- Takes the drive from a servo's motor pinion and passes it to a smaller pinion on its own axis.
- Datum: the thrust face under that smaller pinion, on the axis; z up.
- Motor pinion: module 0.3, 10 teeth, shift +0.4, 9 mm away, z = -0.25 to 1.55. The two axes are machined from opposite sides, so the distance may be 0.08 mm short.
- Smaller pinion: its lower end, z = 0.05 to 1.25, has 13 teeth of module 0.3 and shift +0.55, turned down to 4.26 mm. It enters from above and must not slip.
- Deck at z = -0.15; another wheel turns above from z = 1.45.
- Fixed walls begin 7.9 mm from the axis.
- Motor stall: 20 mN·m. Speed: up to 6,740 rpm, greased.
- 3,000 a year.

With 10 teeth on the motor pinion and 9 mm between the axes, the wheel has 50 teeth. The uncertain distance shapes them. A shift of -0.5, against the pinion's +0.4, and 0.05 mm of thinning leave about 0.07 mm of backlash. If the axes are 0.08 mm too close, that costs 2 x 0.08 x tan 20° = 0.058 mm, and the mesh still runs free. The tips come to 15.3 mm, 0.25 mm inside the walls.

The load is light, 20 mN·m / 1.5 mm = 13 N, so a plain disc 1.2 mm thick is enough. It is 16MnCr5, hobbed and case-hardened, for wear at this speed.

The bore is broached to the pinion's own teeth, 0.02 mm tight over their turned-down tips. The teeth carry the torque, and the press holds the wheel in place. A countersink on the upper face starts the pinion straight. The disc is ground flat, since only 0.2 mm separates it from the wheel above.

The part in CadQuery (millimetres):

```python
"""First wheel. z = 0 is its lower face, 0.05 above the thrust face that is the brief's datum."""

import math
import cadquery as cq


class Gear:
    def __init__(self, module, teeth, shift, face, backlash=0):
        self.module = module
        self.teeth = teeth
        self.shift = shift
        self.face = face
        self.backlash = backlash


PRESSURE_ANGLE = 20
WHEEL_1 = Gear(0.3, 50, -0.5, 1.2, 0.05)
PINION_1 = Gear(0.3, 13, 0.55, 3)
PRESS = 0.02


def tip_d(gear):
    return gear.module * (gear.teeth + 2 + 2 * gear.shift)


def root_d(gear):
    return gear.module * (gear.teeth - 2.5 + 2 * gear.shift)


def stub_d(pinion):
    """The pinion's teeth are turned down to this, and drive its wheel as a spline."""
    return pinion.module * (pinion.teeth + 1.2)


def pilot_d(pinion):
    """The drill that goes before the wheel's broach."""
    return round(root_d(pinion) + 0.85 * pinion.module, 1)


def countersink_d(pinion):
    """The wheel's lead-in, which reaches past the broached grooves."""
    return stub_d(pinion) + 0.1


def polar(r, degrees):
    return r * math.cos(math.radians(degrees)), r * math.sin(math.radians(degrees))


def half_tooth(gear, r):
    """Half the angle that an involute tooth covers at radius r, in degrees."""
    pressure, pitch_r = math.radians(PRESSURE_ANGLE), gear.module * gear.teeth / 2
    here = math.acos(min(1, pitch_r * math.cos(pressure) / r))
    thick = gear.module * (math.pi / 2 + 2 * gear.shift * math.tan(pressure)) - gear.backlash
    return math.degrees(thick / (2 * pitch_r) + math.tan(pressure) - pressure - math.tan(here) + here)


def teeth(gear):
    """The toothed outline, with a tooth on +x."""
    root, tip, step = root_d(gear) / 2, tip_d(gear) / 2, 360 / gear.teeth
    base = max(root + 0.55 * gear.module, gear.module * gear.teeth / 2 * math.cos(math.radians(PRESSURE_ANGLE)))
    middle = (base + tip) / 2

    def flank(r, k, side):
        return polar(r, k * step + side * half_tooth(gear, r))

    outline = cq.Workplane("XY").moveTo(*flank(base, 0, -1))
    for k in range(gear.teeth):
        outline = (
            outline
            .threePointArc(flank(middle, k, -1), flank(tip, k, -1))
            .lineTo(*flank(tip, k, 1))
            .threePointArc(flank(middle, k, 1), flank(base, k, 1))
            .threePointArc(polar(root, (k + 0.5) * step), flank(base, k + 1, -1))
        )
    return outline.close()


def broach_points(pinion):
    """The wheel's bore, which is tight on the pinion's turned-down teeth."""
    radii = [pilot_d(pinion) / 2 - 0.02, (pilot_d(pinion) + stub_d(pinion)) / 4, (stub_d(pinion) - PRESS) / 2]
    tooth = [(r, -half_tooth(pinion, r)) for r in radii] + [(r, half_tooth(pinion, r)) for r in radii[::-1]]
    return [polar(r, k * 360 / pinion.teeth + a) for k in range(pinion.teeth) for r, a in tooth]


gear = WHEEL_1
on = PINION_1

broach = cq.Workplane("XY").polyline(broach_points(on)).close().extrude(gear.face)

result = (
    teeth(gear)
    .extrude(gear.face)
    .faces(">Z")
    .workplane(origin=(0, 0, gear.face))
    .cskHole(pilot_d(on), countersink_d(on), 90)
    .cut(broach)
)
```
